Two sealed lead-acid blocks, each 98 × 151 × 95 mm high and 3.75 kg, ride side by side on the roof of a crane-hung lifter and are taken off together for charging; this part holds them, outdoors and under the jolts of a site. A 25 mm rubber strap runs over both blocks to an M4 stud in the middle of each end, 35 mm above the underside. Two M6 studs fix the carrier to the lifter; they point down through its floor, 50 mm to either side of the middle and 52 mm behind it, and 150 carriers are made a year.

The blocks need a floor and four sides, so the carrier is a tray of 1.5 mm DC01, laser-cut flat and folded up on all four edges. It needs no tooling, and powder coat protects it.

Outside it is 202 × 157 mm, which leaves 199 × 154 mm inside. The blocks take 196 × 151 mm. About 1.5 mm at each side lets them drop in and keeps their square lower edges off the bend radius.

The walls are 87 mm high. The blocks stand almost 10 mm above them, so the strap presses down on the blocks. On its way to the studs it still bends over the outer edge of each end wall, 3 mm outside the blocks, so those two edges must be rounded before coating, or they chafe the rubber.

The floor has two 6 mm holes and each end wall one 4 mm hole, for studs pressed in from the inside. They stay captive when the nuts are off. The long walls also have three slots and nine round holes each.

The model, in CadQuery:

```python
"""Battery carrier."""

import cadquery as cq

PACK_Y = 63
PACK_L = 202
PACK_W = 157
PACK_H = 87
PACK_T = 1.5
PACK_PITCH, PACK_STUD_X, PACK_STUD_Y = 48, 50, 115
STRAP_STUD_H = 35


def channel(length, width, height, t):
    """A sheet along Y with both ends in X folded up, inside radius t."""
    outer = (
        cq.Workplane()
        .box(length, width, height, centered=(True, True, False))
        .edges("|Y and <Z")
        .fillet(2 * t)
    )
    inner = (
        cq.Workplane(origin=(0, 0, t))
        .box(length - 2 * t, width, height, centered=(True, True, False))
        .edges("|Y and <Z")
        .fillet(t)
    )
    return outer.cut(inner)


ends = channel(PACK_L, PACK_W - 4 * PACK_T, PACK_H, PACK_T)
sides = channel(PACK_W, PACK_L - 4 * PACK_T, PACK_H, PACK_T).rotate((0, 0, 0), (0, 0, 1), 90)

slots = (
    cq.Workplane("XZ", origin=(0, 0, PACK_H - 12))
    .rarray(PACK_PITCH, 1, 3, 1)
    .rect(27, 8)
    .extrude(PACK_W, both=True)
    .edges("|Y")
    .fillet(1)
)
vents = (
    cq.Workplane("XZ", origin=(0, 0, 30))
    .rarray(PACK_PITCH, 19, 3, 3)
    .circle(9 / 2)
    .extrude(PACK_W, both=True)
)
strap_holes = (
    cq.Workplane("YZ", origin=(0, 0, STRAP_STUD_H))
    .circle(4 / 2)
    .extrude(PACK_L, both=True)
)
stud_holes = (
    cq.Workplane(origin=(0, PACK_STUD_Y - PACK_Y, 0))
    .rarray(2 * PACK_STUD_X, 1, 2, 1)
    .circle(6 / 2)
    .extrude(PACK_H, both=True)
)

result = ends.union(sides).cut(slots).cut(vents).cut(strap_holes).cut(stud_holes)
```
